- Bonds the top of a sliding fan tray to the roof of its metal bay, against radio noise
- Datum: y rearward from the tray's front face, z up from the top of the deck that carries the spring (mm)
- Deck: part of the painted faceplate of galvanised steel, 1 thick, from y 15 back to a notch 9.6 wide whose floor is at y 21; free space below the window forward of y 15
- Cover over the deck: underside z 0.2, top z 1.2; window 9.8 wide from y 5.4 to 10.5
- Bay roof at z 1.45; it slides on from the rear and off again at each swap
- Must stand 0.8 or more above the cover when free, and recover after being pressed level with it
- No edge may catch on the roof or on a hand
- No adhesive; 0 to 45 °C
- 100,000 a year

A leaf only 7.5 mm long has to give 1 mm and come back, so the strip is thin and hard: 0.15 mm stainless 301, punched and formed in a fine progressive die.

Pressed level with the cover, a leaf bends 0.97 mm. The stress is 3 × 190,000 × 0.97 × 0.15 / (2 × 7.5²) = about 740 MPa, within what hard 301 bears. Under the roof it is pressed 0.7 mm and pushes with about 0.8 N.

Three separate leaves, 2.9 mm wide with 0.25 mm slits, follow an uneven roof better than one wide one. Both sides of the crown slope at 45°, so the roof can slide on and off. The tip ends below the cover's top, inside the window, where nothing hooks it.

The spine folds round the deck's notched edge into a clip, sprung about 0.1 mm tighter than the sheet. The cover then traps it. The clip's bends have an inside radius of 0.6 mm, four times the thickness.

The spring bonds only on bare metal, and the deck belongs to a painted part. Paint under the clip would insulate the spring from the tray. The faceplate's designer is therefore asked to mask the deck before painting, on both faces where each clip sits, 9.6 mm wide from y 15 to 21, so that the zinc stays bare. The clip is sized for the bare sheet, 1 mm thick, so the spring keeps its shape.

CAD program (OpenSCAD, mm):

```openscad
/*
EMI spring. Three leaves on one spine that clips round the deck; z = 0 is the top of the spine. The tips stay inside the window, where nothing can catch them.
*/

$fn = 96;

FLANGE_END = 4; // the deck's side screws lie this far from its front and rear edges
DECK = 23;
TAB_Y = DECK - FLANGE_END;
LEAVES = 3;
LEAF_W = 2.9;
LEAF_GAP = 0.25;
CROWN_R = 1.5;
SPRING_W = LEAVES * (LEAF_W + LEAF_GAP) - LEAF_GAP;
// both ramps of a leaf lie at 45 degrees; its tip sinks into the cover's window
KNEE_Y = 10.2;
RISE = 2.7;
FALL = 1.7;
STRIP = 0.15;
KNEE_R = 0.6;
LEAF_ROOT = TAB_Y - FLANGE_END;
// the spine's clip, in a notch of the deck, where the zinc must stay bare
CLIP_Y = 21;
CLIP_H = 1.8;
JAW_L = 4.5;
JAW_RISE = 0.65;
FLARE = [1, 0.6];

// Unit normal to the left of a direction.
function left(way) = [-way.y, way.x] / norm(way);

// Points of the bend at corner b, between a and c, each with its unit normal to the left.
function bend(a, b, c, r, t) =
    let (
        before = (b - a) / norm(b - a),
        after = (c - b) / norm(c - b),
        angle = atan2(cross(before, after), before * after),
        turn = sign(angle),
        bend_r = r + (turn > 0 ? t : 0),
        setback = bend_r * tan(abs(angle) / 2),
        centre = b - before * setback + left(before) * turn * bend_r,
        steps = ceil($fn * abs(angle) / 360)
    )
    [
        for (i = [0 : steps])
            let (
                swept = angle * i / steps,
                normal = left(before) * cos(swept) - before * sin(swept)
            )
            [centre - normal * turn * bend_r, normal]
    ];

// Section of a sheet that lies to the left of a line through these corners; r has one inside radius for each bend.
module folded(corners, r, t) {
    last = len(corners) - 1;
    line = concat(
        [[corners[0], left(corners[1] - corners[0])]],
        [for (i = [1 : last - 1]) each bend(corners[i - 1], corners[i], corners[i + 1], r[i - 1], t)],
        [[corners[last], left(corners[last] - corners[last - 1])]]
    );
    near = [for (p = line) p[0]];
    far = [for (i = [len(line) - 1 : -1 : 0]) line[i][0] + line[i][1] * t];
    polygon(concat(near, far));
}

back = CLIP_Y + KNEE_R + STRIP;
jaw = [back - JAW_L, JAW_RISE - CLIP_H];

module spring() {
    rotate([90, 0, 90])
        linear_extrude(height = SPRING_W, center = true)
            folded(
                [
                    jaw - FLARE,
                    jaw,
                    [back, -CLIP_H],
                    [back, 0],
                    [KNEE_Y, 0],
                    [KNEE_Y - RISE, RISE],
                    [KNEE_Y - RISE - FALL, RISE - FALL]
                ],
                r = [KNEE_R, KNEE_R, KNEE_R, KNEE_R, CROWN_R],
                t = STRIP
            );
}

module gaps() {
    for (i = [1 : LEAVES - 1])
        translate([(i - LEAVES / 2) * (LEAF_W + LEAF_GAP), 0, 0])
            cube([LEAF_GAP, 2 * LEAF_ROOT, 2 * RISE], center = true);
}

difference() {
    spring();
    gaps();
}
```
